- Carries a quadcopter's camera below four soft mounts, so that rotor vibration does not reach the picture.
- Datum: the camera's upright axis, x sideways, y aft.
- Above: four gel mounts, 10 mm wide, with M3 studs 6 mm long pointing down, at (±24, ±32).
- Below: the camera's socket, 52 mm wide, with M3 threads at (±18, 0) and (0, ±18). Its leads come up through the middle.
- Two 1 mm steel lanyards hold the camera if a mount tears, at (24, 19) and (-24, -19).
- Load: camera and socket, 0.67 kg at 2.65 g, or 17 N.
- Radio leads hang 43 mm behind the axis.
- Damp air inside the hull; 200 a year.

The load is only 17 N, so threads and room decide the plate. It is 3.04 mm 6061-T6, laser-cut, tapped and anodised. That gives the mounts' M3 studs six turns without separate nuts.

The outline is 60 x 71 mm, with four corners that reach out to the mounts and a waist between them. It ends 36 mm behind the axis, clear of the radio leads.

The notches between the corners save weight, but they come close to the mount threads: about 1.1 mm of metal is left beside each. With 4 to 5 N per mount I accept that.

A 26 mm hole in the middle passes the leads. Four 3.4 mm holes round it take the socket's screws from above. The lanyards run through 2 mm holes, with their swaged ends below the plate, so they pull on metal and not on the gel.

CAD program (build123d, mm):

```python
"""Gimbal plate."""

import math
from build123d import *

CORNERS = [(1, -1), (-1, -1), (-1, 1), (1, 1)]  # front left, front right, rear right, rear left
M3_CLEAR = 3.4
CUT = Mode.SUBTRACT
GIMBAL_PLATE = 3.04
GIMBAL_DAMPERS = [(i * 24, j * 32) for i, j in CORNERS]
GIMBAL_SCREWS, LANYARDS = [(18, 0), (-18, 0), (0, 18), (0, -18)], [(24, 19), (-24, -19)]


def outline(points, plane=Plane.XY):
    """A polygon; a third number rounds that corner."""
    with BuildSketch(mode=Mode.PRIVATE) as sketch:
        area = sum(a[0] * b[1] - a[1] * b[0] for a, b in zip(points, [*points[1:], points[0]]))
        Polygon(*[p[:2] for p in (points if area > 0 else points[::-1])], align=None)
        for p in points:
            if len(p) > 2 and p[2]:
                fillet(sketch.vertices().sort_by_distance((p[0], p[1], 0))[0], p[2])
    return plane * sketch.sketch_local


def mirrored(half):
    """The points of a half outline, followed by their mirror images across its first coordinate's zero."""
    return [*half, *[(-p[0], *p[1:]) for p in half[::-1]]]


def prism(points, start, end, mode=Mode.ADD, plane=Plane.XY):
    extrude(outline(points, plane.offset(start)), end - start, dir=plane.z_dir, mode=mode)


def rounds(centres, d, start, end, mode=Mode.ADD, plane=Plane.XY, taper=0):
    """Bosses, or with CUT holes; taper narrows them toward the end."""
    with BuildSketch(plane.offset(start), mode=Mode.PRIVATE) as sketch:
        with Locations(*centres):
            Circle(d / 2)
    extrude(sketch.sketch, abs(end - start), dir=plane.z_dir * math.copysign(1, end - start), taper=taper, mode=mode)


O = [(0, 0)]
LANYARD_HOLE = 2

x, y = GIMBAL_DAMPERS[3]
with BuildPart() as plate:
    prism(mirrored([(10, 8 - y, 12), (x + 7, -y - 9, 4), (x + 2, 0, 40), (x + 7, y + 9, 4), (10, y - 8, 12)]), 0, GIMBAL_PLATE)
    rounds(O, 26, 0, GIMBAL_PLATE, CUT)
    rounds(GIMBAL_SCREWS, M3_CLEAR, 0, GIMBAL_PLATE, CUT)
    rounds(GIMBAL_DAMPERS, 3, 0, GIMBAL_PLATE, CUT)
    rounds(LANYARDS, LANYARD_HOLE, 0, GIMBAL_PLATE, CUT)

result = plate.part
```
